This plate joins the front ends of a substation platform's two beams, and a fitter's standing deck is bolted to its front. Datum: the platform's middle (x = 0) and the deck's underside (z = 0), in mm.
- Behind it, two channel beams butt against it at z 70 to 170. Their outer faces are at x ±430 and their 60 mm flanges point inward.
- Gussets 5 mm thick stand against it just outside the beams, at z 10 to 160.
- In front, the deck's two end plates bear on it at x ±294 to ±406, z 0 to 100. Each has two M12 bolts, at x ±320, z 22 and 78.
- The equipment frame's rails pass over it at z 170, so nothing may stand higher.
- Worst load: 1.5 kN at a front corner of the deck. That puts 1,607 N on one pair of bolts, acting 713 in front of the plate.
- It stays outdoors for life, in rain and frost.
- Yearly need: 300.

The deck hangs in front of this plate, so its bolts work in tension. The moment on one pair is 1,607 × 713 = 1,146 N·m. Tipping about the lower edge, the upper bolt takes 1,146,000 × 78 / (78² + 22²) = 13.6 kN. The bolts sit 50 mm inside the tips of the beams' flanges, so the plate carries that pull in bending, and it is 12 mm thick.

It is laser-cut from S235, 870 × 170. The width covers both beams and the gussets outside them, which are welded to its back. The top ends level with the beams, under the rails.

Only the two ends need to reach down to the deck's underside. Between them a notch 70 high is cut out, 570 wide at the bottom and 500 at the top, which saves 3.5 kg. It stops at x ±285, so the deck's end plates, which begin at ±294, are backed over their full width. The four bolt holes are 13.5. The plate is painted after welding.

CAD program (OpenSCAD, mm):

```openscad
// Cross plate, drawn lying on its back: y is the brief's z, and z runs from the back face (0) to the front.
// PLATFORM_Z and DECK_Z are heights above the ground; the brief's z = 0 lies at DECK_Z.

$fn = 96;

SIDES = [-1, 1];
CLEAR_12 = 13.5;
WEB = 5;
DECK_PLATE_T = 12;  // the two bolted plates that carry the deck's overhang
PLATFORM_Z = 2000;
BEAM_X = 430;
DECK_Z = 1830;
DECK_BOLTS = [for (s = SIDES, z = [22, 78]) [s * 320, DECK_Z + z]];
eps = 0.01;

module rectangle(x, y, corner) {
    offset(r = corner)
        offset(delta = -corner)
            translate([x[0], y[0]])
                square([x[1] - x[0], y[1] - y[0]]);
}

linear_extrude(DECK_PLATE_T)
    difference() {
        rectangle([-BEAM_X - WEB, BEAM_X + WEB], [0, PLATFORM_Z - DECK_Z], 3);
        polygon([
            [-285, -eps], [-285, 0], [-250, 70],
            [250, 70], [285, 0], [285, -eps]
        ]);
        for (p = DECK_BOLTS)
            translate([p[0], p[1] - DECK_Z])
                circle(d = CLEAR_12);
    }
```
